Upper body of a suction-held window cleaning robot. Origin: its centre on the glass; x runs lengthwise, z away from the glass.

- The base's rim at z = 36 has 68.5 mm end radii about x = ±72.5. Inside a 1.1 mm lip runs a rebate 1.7 deep, blocked for 19.4 mm at x = -60 (near side) and x = 60 (far side).
- Base seats at z = 31 pass 2.9 mm screws at (±106.5, ±49.5) and (0, ±60).
- A cover with crown z = 81 - x²/1380 - y²/430 and a 3.3 mm rim goes on top; its bosses end at z = 62, at (±90, ±36).
- A water tank rises through the roof at x < 0, from z = 52.3 up, within arcs of 58.5 mm about x = -72.5 and 72 mm about x = -164.
- Fan ducts 54 mm wide blow out at y = ±41.5, z = 52.3 to 64.5.
- Two wheel motors lie level at z = 42.5, their axes turned -20° from x. Their end caps, 26.7 mm across and 5.5 long, reach under the shoulders and end at (-91.1, 47.2) and (91.1, -47.2).
- A 4.2 mm power tail and a 3.6 mm rope leave at x > 0, z = 63.5.
- The rope loops round a 4 x 10 mm pin at (96.5, 5) and jerks it with 450 N along x. A clamp plate holds the pin's top 2.4 mm. A ferrule 13 mm long, 9.2 wide and 5.6 high closes the loop, from x = 105 at y = 5.
- One hand lifts the robot: at most 100 mm across the grip.
- 60,000 a year.

The shell is the grip, the air outlet and the rope's anchor in one, so I mould it in ABS with a 2.2 mm wall. It opens toward the base and draws off straight; one slide on each side forms that side's 13 slots of 2 mm.

At mid-length the neck is drawn in to about 90 mm across, within one hand's span. The hollow lies right at the duct's mouth, so grip and grille share it.

A tongue 1.5 mm deep drops into the base's rebate and stops short of the blocked stretches. Six bosses reach down to the base's screw seats. A ledge about 5.5 mm wide lies 0.1 mm under the cover's rim, and four cups meet its bosses and carry it.

Tail and rope lie in a trough sunk in the roof, open upward so they are laid in, not threaded. An 8 mm boss holds the pin's lowest 3.5 mm. Its share of the jerk is about 210 N, or 210/(4 x 3.5) = 15 MPa. The trough narrows toward the exit, and those shoulders stop the clamp plate.

The part in build123d (millimetres):

```python
"""Shell."""

import math
from functools import cache
from build123d import *

AXLE_X = 72.5  # each wheel's axis from the middle
BODY_R = 68.5  # round ends of the housing, at the seam
WALL = 2.2
THIN = 1.8  # wall of the inner mouldings
DRAFT = 1
WALL_BLEND, BLEND, RIB_BLEND = WALL / 2, THIN / 2, 0.7  # in the inside corners of the housing, of the inner mouldings, and along ribs
BASE_Z, SEAM_Z = 19, 36
SKIRT_LEAN = 8.3
NECK_LEAN = 2.5
EDGE_BLEND = 1.5
MOUTH_BLEND = 0.4
LAP = 1.5  # the shell's tongue in the base's rebate
SHOULDER_Z, SHOULDER_DROP = 58.5, 5.5  # at the ends, and how much lower it would lie at mid-length
NECK_R, NECK_Z = 51.3, 64
WAIST, WAIST_X = 6.3, 64  # the neck is drawn in as a hand grip
SCOOP_Z, SCOOP_KNEE_Z = 38, 45  # the grip's hollow at the skirt, and where it turns up into the neck
SCOOP_X = (37, 51)  # where the shoulder climbs out of the hollow
TOP_Z, DOME_LONG_R, DOME_CROSS_R = 81, 690, 215
COVER_RIM = 3.3
SEAM_GAP = 0.1
LEDGE = 6  # of the shell, under the cover's rim
SLOTS, SLOT_PITCH, SLOT_W, SLOT_TOP_Z, SLOT_FOOT_Z, SLOT_SAG = 13, 4.85, 2, 70.4, 48, 1.6
CASE_SCREWS = [(x, s * y) for x, y in ((-106.5, 49.5), (0, 60), (106.5, 49.5)) for s in (-1, 1)]
CASE_SEAT_Z = 29
CASE_BOSS_Z = CASE_SEAT_Z + 2
COVER_SCREWS = [(s * 90, t * 36) for s in (-1, 1) for t in (-1, 1)]
COVER_SEAT_Z = 62
CORD_Z, TAIL_Y, ROPE_Y, TAIL_D, ROPE_D = 63.5, -3.2, 3.2, 4.2, 3.6
TROUGH_X, TROUGH_Y, TROUGH_NECK_Y, TROUGH_Z = (90, 103.2), (-14, 19.5), (-6.5, 11), 60.7  # sunk in the shell's roof for tail and rope
CLAMP_X, CLAMP_SCREW_Y = 96.5, (-10, 15.5)  # the plate that grips the power tail and holds the rope's pin
CLAMP_Z = CORD_Z + TAIL_D / 2
ANCHOR_D = 4
ANCHOR_Z = 58
ANCHOR_AT = (CLAMP_X, ROPE_Y + ROPE_D / 2)
PILOT_D = 2.3
CLEAR_D = 3.4
BOSS_D = 6.2
SMALL_PILOT_D = 1.75
SMALL_BOSS_D = 4.6
TANK_R, TANK_BACK_X, TANK_BACK_R, TANK_CORNER = 58.5, -92, 72, 5
TANK_GAP = 0.2
TANK_JOINT_Z = 50.5
TANK_FLANGE_Z = TANK_JOINT_Z + THIN
NOZZLE_X = 60
HOLDER_W = 17
DRIVE_TURN = -20
MOTOR_X, MOTOR_Y, SPLIT_Z = -1, 38, 42.5  # the wheel motor's face and axis, measured from the wheel's axis before the turn, and the height of the motor's axis
MOTOR_D = 27.7
MOTOR_L = 32.6
MOTOR_CAP_L = 5.5
SIDES = (-1, 1)
AXLES = [(s * AXLE_X, 0) for s in SIDES]
DRIVES = [Pos(-AXLE_X, 0) * Rot(0, 0, DRIVE_TURN), Pos(AXLE_X, 0) * Rot(0, 0, 180 + DRIVE_TURN)]
CUT, KEEP = Mode.SUBTRACT, Mode.INTERSECT


def tan(angle):
    return math.tan(math.radians(angle))


def polar(r, angle):
    return r * math.cos(math.radians(angle)), r * math.sin(math.radians(angle))


def drafted(outline, z0, z1, lean=DRAFT):
    """The outline at z0, narrowing toward z1."""
    solids = []
    for face in outline.faces():
        prism = Solid.extrude(face.moved(Pos(0, 0, z0)), (0, 0, z1 - z0))
        sides = [f for f in prism.faces() if abs(f.normal_at().Z) < 0.5]
        solids.append(prism.draft(sides, Plane((0, 0, z0), z_dir=(0, 0, z1 - z0)), lean) if lean else prism)
    return solids


def posts(places, d, z0, z1, lean=DRAFT):
    """Round bosses or core pins, d across at z0 and narrowing toward z1."""
    high = abs(z1 - z0)
    planes = [Plane((p[0], p[1], z0), z_dir=(0, 0, z1 - z0)) for p in places]
    return [Solid.make_cone(d / 2, d / 2 - high * tan(lean), high, p) if lean else Solid.make_cylinder(d / 2, high, p) for p in planes]


def bosses(places, d, root, tip):
    """Bosses that are d across at their tips."""
    return posts(places, d, tip, root, -DRAFT)


def pilots(places, mouth, floor, d=PILOT_D):
    """Cored holes for thread-forming screws, d across where the thread grips."""
    return posts(places, d + 0.1, mouth, floor, 0.55)


def ribs(lines, t, root, tip):
    """Straight ribs, t thick at their tips."""
    with BuildSketch() as plan:
        for a, b in lines:
            with Locations(Pos((a[0] + b[0]) / 2, (a[1] + b[1]) / 2) * Rot(0, 0, math.degrees(math.atan2(b[1] - a[1], b[0] - a[0])))):
                Rectangle(math.dist(a, b), t)
    return drafted(plan.sketch, tip, root, -0.6)


def stadium(r, half=AXLE_X, x=0):
    with BuildSketch() as plan:
        with Locations((x, 0)):
            SlotCenterToCenter(2 * half, 2 * r)
    return plan.sketch


def panel(x, y, r=0):
    """A rectangle between two x and two y."""
    with BuildSketch() as plan:
        with Locations((sum(x) / 2, sum(y) / 2)):
            Rectangle(abs(x[1] - x[0]), abs(y[1] - y[0]))
        if r:
            fillet(plan.vertices(), r)
    return plan.sketch


def slab(x, y, z):
    return Solid.make_box(abs(x[1] - x[0]), abs(y[1] - y[0]), abs(z[1] - z[0]), Plane((min(x), min(y), min(z))))


def around(solid, count, start=0):
    return [solid.rotate(Axis.Z, start + k * 360 / count) for k in range(count)]


def floors(part, z):
    return part.faces().filter_by(Plane.XY).filter_by_position(Axis.Z, z - 0.01, z + 0.01)


def corners_of(part, z):
    """The edges where the floor at z meets the walls round it."""
    return [edge for floor in floors(part, z) for edge in floor.outer_wire().edges()]


def between(edges, r0, r1, places=((0, 0),)):
    """The edges whose middles lie, in plan, between r0 and r1 from one of the places."""
    return edges.filter_by(lambda edge: any(r0 < math.dist(tuple(edge @ 0.5)[:2], p) < r1 for p in places))


def over(edges, z):
    return edges.filter_by(lambda edge: edge.bounding_box().min.Z > z)


def uprights(part, least):
    """The edges that rise by least or more."""
    return part.edges().filter_by(lambda edge: abs((edge @ 1).Z - (edge @ 0).Z) >= least)


def rounded(solid, z, r):
    """The solid with its end at z rounded off all round."""
    return solid.fillet(r, corners_of(solid, z))


def ease(x, x0, x1):
    """0 up to x0 and 1 from x1, with a smooth rise between."""
    return (1 - math.cos(math.pi * min(max((x - x0) / (x1 - x0), 0), 1))) / 2


def stations():
    """Places round the housing: x on the centre line, the way outward, and the run along the outline."""
    along = [0, 8, 16, 24, 30, 34, 37, 40, 43, 46, 49, 52, 55, 60, 66]
    quarter = [(x, 90, x) for x in along] + [(AXLE_X, a, AXLE_X + math.radians(90 - a) * NECK_R) for a in (90, 84, 76, 65, 52, 39, 26, 13, 0)]
    run = quarter[-1][2]
    half = quarter + [(x, -a, 2 * run - s) for x, a, s in quarter[-2::-1]]
    ring = half + [(-x, a + 180 if x >= 0 else a, 2 * run + s) for x, a, s in half[1:]]
    return [(x, Vector(*polar(1, a)), s) for x, a, s in ring]


def neck_r(x):
    return NECK_R - WAIST * (1 - ease(abs(x), 0, WAIST_X))


def flank(x, out, count=17):
    """The section at one station: in from beyond the skirt over the shoulder or the grip's hollow, through the cove and up the neck."""
    reach = abs(x + out.X * BODY_R) / (AXLE_X + BODY_R)
    shoulder = SHOULDER_Z - SHOULDER_DROP * (1 - reach**3)
    step, blend = ease(abs(x), *SCOOP_X), ease(abs(x), 5, WAIST_X)
    edge = Vector(BODY_R, SCOOP_Z + (shoulder - 0.4 - SCOOP_Z) * step)
    knee_z = SCOOP_KNEE_Z + (shoulder + 1.2 * (1 - reach**3) - SCOOP_KNEE_Z) * blend
    knee, top = (Vector(neck_r(x) + (NECK_Z - z) * tan(NECK_LEAN), z) for z in (knee_z, TOP_Z + 3))
    start = edge + (edge - knee).normalized() * 5
    cove = 8 + 4 * (1 - reach**3) + 9 * (1 - blend)
    a, b = knee + (start - knee).normalized() * cove, knee + (top - knee).normalized() * cove
    path = Wire([Edge.make_line(start, a), Edge.make_bezier(a, knee, b), Edge.make_line(b, top)])
    return [Vector(x, 0, p.Y) + out * p.X for p in (path.position_at(k / (count - 1)) for k in range(count))]


@cache
def flanks():
    return [flank(x, out) for x, out, _ in stations()[:-1]]


def loop(points):
    return Wire([Edge.make_spline(points, periodic=True, parameters=[s for *_, s in stations()])])


@cache
def crown(inset=0):
    """All that lies under the shoulders and inside the neck, less a wall of inset."""
    grid, rails = flanks(), []
    for j in range(len(grid[0])):
        rail = []
        for i, section in enumerate(grid):
            up = section[min(j + 1, len(section) - 1)] - section[max(j - 1, 0)]
            normal = up.cross(grid[(i + 1) % len(grid)][j] - grid[i - 1][j]).normalized()
            rail.append(section[j] - normal * inset)
        rails.append(rail)
    rails[-1] = [Vector(p.X, p.Y, TOP_Z + 3) for p in rails[-1]]
    foot, wires = loop([Vector(p.X, p.Y, BASE_Z) for p in rails[0]]), [loop(rail) for rail in rails]
    faces = [Face(foot), *Shell.make_loft([foot, wires[0]], ruled=True).faces(), *Shell.make_loft(wires).faces(), Face(wires[-1])]
    return Solid(Shell(faces)).fix()


def neck_outline(grow, z):
    return loop([Vector(x, 0, z) + out * (neck_r(x) + grow) for x, out, _ in stations()[:-1]])


def dome_z(x, y=0):
    return TOP_Z - x * x / (2 * DOME_LONG_R) - y * y / (2 * DOME_CROSS_R)


@cache
def dome(drop=0):
    """All that lies under the cover's crown, lowered by drop."""
    a, b = AXLE_X + BODY_R + 5, BODY_R + 5
    sag_x, sag_y = TOP_Z - dome_z(a), TOP_Z - dome_z(0, b)
    poles = [[(i * a, j * b, TOP_Z - drop + (-sag_x if i else sag_x) + (-sag_y if j else sag_y)) for j in (-1, 0, 1)] for i in (-1, 0, 1)]
    return Solid.extrude(Face.make_bezier_surface(poles), (0, 0, -TOP_Z))


def tank_plan(r, grow=0, corner=TANK_CORNER, back=0):
    """The tank's lens: an arc about the wheel in front, a flatter one behind."""
    with BuildSketch() as plan:
        with Locations((-AXLE_X, 0)):
            Circle(r + grow)
        with Locations(Pos(TANK_BACK_X - TANK_BACK_R, 0) * Rot(0, 0, 180)):
            Circle(TANK_BACK_R + back + grow, mode=KEEP)
        fillet([v for v in plan.vertices() if abs(v.Y) > 20], corner + grow)
    return plan.sketch


def skirt(inset=0, z0=SEAM_Z):
    return drafted(stadium(BODY_R - inset + (SEAM_Z - z0) * tan(SKIRT_LEAN)), z0, TOP_Z + 1, SKIRT_LEAN)


def flank_y(x, z):
    """How far the side lies from the centre line at that place."""
    points = flank(x, Vector(0, 1), 60)
    a, b = next((a, b) for a, b in zip(points, points[1:]) if b.Z > z)
    return a.Y + (b.Y - a.Y) * (z - a.Z) / (b.Z - a.Z)


@cache
def grille():
    """The slide's blades for the slots in the near side; each widens at the skin, to bevel its slot."""
    def outline(x, foot, r, level):
        low, high = foot + SLOT_W / 2, SLOT_TOP_Z - SLOT_W / 2
        side = [(r, low + (high - low) * j / 8) for j in range(9)]
        ends = [[(polar(r, a)[0], z + polar(r, a)[1]) for a in range(start, start + 181, 30)] for z, start in ((high, 0), (low, 180))]
        runs = [side, ends[0], [(-u, z) for u, z in side[::-1]], ends[1]]
        return Wire([Edge.make_spline([(x + u, -level(x + u, z), z) for u, z in run], parameters=list(range(len(run)))) for run in runs])

    blades, r = [], SLOT_W / 2
    levels = [(r - 0.15, lambda x, z: NECK_R - WAIST - 2 * WALL), (r, lambda x, z: flank_y(x, z) - 1.5 * MOUTH_BLEND),
              (r + 1.5 * MOUTH_BLEND, lambda x, z: flank_y(x, z) + 0.75 * MOUTH_BLEND), (r + 1.5 * MOUTH_BLEND + 0.25, lambda x, z: BODY_R + 5)]
    for k in range(SLOTS):
        x, foot = (k - SLOTS // 2) * SLOT_PITCH, SLOT_FOOT_Z + SLOT_SAG * (2 * k / (SLOTS - 1) - 1) ** 2
        blades.append(Solid.make_loft([outline(x, foot, *level) for level in levels], ruled=True))
    return blades


def trough(grow=0):
    """The room for tail and rope, grown by a wall: a wide head for the clamp, open inward, and a neck that leads to the notches."""
    with BuildSketch() as plan:
        add(panel((AXLE_X, TROUGH_X[1] + grow), (TROUGH_Y[0] - grow, TROUGH_Y[1] + grow)))
        add(panel((AXLE_X, 2 * AXLE_X), (TROUGH_NECK_Y[0] - grow, TROUGH_NECK_Y[1] + grow)))
        with Locations(AXLES[1]):
            Circle(NECK_R - WALL - 0.2 + 5 * grow, mode=KEEP)
        fillet(plan.vertices(), BLEND + 0.4 + grow)
    room = rounded(drafted(plan.sketch, CLAMP_Z + 7, TROUGH_Z - grow)[0], TROUGH_Z - grow, BLEND + grow)
    return room & drafted(panel((TROUGH_X[0], 2 * AXLE_X), (-BODY_R, BODY_R)), CLAMP_Z + 7, SHOULDER_Z, 3 if grow else 0)[0]


def cord_notches():
    """Tail and rope drop into them with their plugs and eye on; the cover closes them."""
    with BuildPart() as notches:
        with BuildSketch(Plane.YZ.offset(AXLE_X + NECK_R)):
            for y, d in ((TAIL_Y, TAIL_D), (ROPE_Y, ROPE_D)):
                with Locations((y, CORD_Z)):
                    Circle(d / 2 + 0.2)
                    Trapezoid(d + 0.4, 6, 90 + DRAFT, align=(Align.CENTER, Align.MIN))
        extrude(amount=5, both=True)
    return notches.solids()


def clamp_screws():
    return [(CLAMP_X, y) for y in CLAMP_SCREW_Y]


def roof_opening():
    with BuildSketch() as plan:
        add(Face(neck_outline(-LEDGE, 0)))
        with Locations(*COVER_SCREWS):
            Circle(BOSS_D / 2 + 5.5, mode=CUT)
        add(panel((TROUGH_X[0], 2 * AXLE_X), (-BODY_R, BODY_R)), mode=CUT)
        add(panel((-2 * AXLE_X, TANK_BACK_X - 8), (-30, 30)))
    return plan.sketch


def toward_wall(x, y, r):
    """The point at r from the centre line, straight outward from x, y."""
    cx = max(-AXLE_X, min(AXLE_X, x))
    k = r / math.hypot(x - cx, y)
    return cx + (x - cx) * k, y * k


@cache
def shell_core(inset):
    with BuildPart() as body:
        add(skirt(inset, SEAM_Z - 5 if inset else SEAM_Z))
        add(crown(inset), mode=KEEP)
        add(dome(COVER_RIM + SEAM_GAP + inset * 0.9), mode=KEEP)
        if not inset:
            fillet([e for e in body.edges() if SEAM_Z + 1 < e.bounding_box().min.Z < SHOULDER_Z], EDGE_BLEND)
        elif inset == WALL:
            fillet(over(body.edges(), SEAM_Z) - uprights(body, 25), WALL_BLEND)
    return body.part


@cache
def make_shell(slotted=True):
    with BuildPart() as room:
        add(shell_core(WALL))
        corner = Solid.make_cylinder(MOTOR_D / 2 + 0.1, MOTOR_CAP_L, Plane((MOTOR_X - MOTOR_L - 0.6, MOTOR_Y, SPLIT_Z), z_dir=(1, 0, 0)))
        add([corner.moved(drive) for drive in DRIVES])  # 0.6 of room round each motor's end cap
        # inside: bosses for the case screws, cups for the cover's, and the trough with the anchor's boss
        add(bosses(CASE_SCREWS, BOSS_D - 0.2, SHOULDER_Z + 2, SEAM_Z - 6), mode=CUT)
        add(ribs([(p, toward_wall(*p, BODY_R)) for p in CASE_SCREWS if p[0]], 1.1, SHOULDER_Z + 1, SEAM_Z + 1), mode=CUT)
        fillet(over(between(uprights(room, 12), 0, BOSS_D / 2 + 0.5, CASE_SCREWS), SEAM_Z), RIB_BLEND)
        add(bosses(COVER_SCREWS, BOSS_D + 4, TOP_Z, COVER_SEAT_Z - THIN), mode=CUT)
        fillet(over(between(room.edges(), 0, BOSS_D, COVER_SCREWS), COVER_SEAT_Z), BLEND)
        add([trough(THIN), *bosses([ANCHOR_AT], ANCHOR_D + 4, TROUGH_Z, ANCHOR_Z - 1.4)], mode=CUT)
    with BuildPart() as tongue:
        add(drafted(stadium(BODY_R - WALL / 2 - 0.15), SEAM_Z, SEAM_Z - LAP))
        add(drafted(stadium(BODY_R - WALL + 0.01), SEAM_Z - LAP, SEAM_Z, 0), mode=CUT)
        add(nozzle_bays(1.5, BASE_Z), mode=CUT)
    with BuildPart() as shell:
        add(shell_core(0))
        add(room.part, mode=CUT)
        add(tongue.part)
        add(bosses(CASE_SCREWS, BOSS_D - 0.4, SEAM_Z, CASE_BOSS_Z))
        add([pin for p in CASE_SCREWS for pin in pilots([p], CASE_BOSS_Z, SHOULDER_Z - 6.5 if p[0] else CASE_BOSS_Z + 8.2)], mode=CUT)
        add([trough(), *cord_notches()], mode=CUT)
        add(bosses(clamp_screws(), SMALL_BOSS_D, TROUGH_Z, CLAMP_Z) + bosses([ANCHOR_AT], ANCHOR_D + 4, TROUGH_Z, CORD_Z - ROPE_D / 2 - 0.2))
        add(ribs([((CLAMP_X, TAIL_Y - 3), (CLAMP_X, TAIL_Y + 3))], 1.6, TROUGH_Z, CORD_Z - TAIL_D / 2 + 0.3))  # the tail's saddle
        add(pilots(clamp_screws(), CLAMP_Z, CLAMP_Z - 5.4, SMALL_PILOT_D) + posts([ANCHOR_AT], ANCHOR_D - 0.05, ANCHOR_Z, CORD_Z, 0), mode=CUT)
        add(posts(COVER_SCREWS, BOSS_D + 0.5, COVER_SEAT_Z, TOP_Z, -DRAFT), mode=CUT)
        add(posts(COVER_SCREWS, CLEAR_D, COVER_SEAT_Z - 3, COVER_SEAT_Z, 0), mode=CUT)
        add(drafted(roof_opening(), NECK_Z, TOP_Z, 0)[0].cut(dome(COVER_RIM + 3)), mode=CUT)
        add(drafted(tank_plan(TANK_R, TANK_GAP), TANK_FLANGE_Z, TOP_Z, 0), mode=CUT)
        if slotted:
            add([blade for near in grille() for blade in around(near, 2)], mode=CUT)
    return shell.part


def nozzle_bays(grow, z):
    return [slab((s * NOZZLE_X - HOLDER_W / 2 - grow, s * NOZZLE_X + HOLDER_W / 2 + grow), (s * BODY_R / 2, s * 2 * BODY_R), (z, SEAM_Z)) for s in SIDES]


result = make_shell()
```
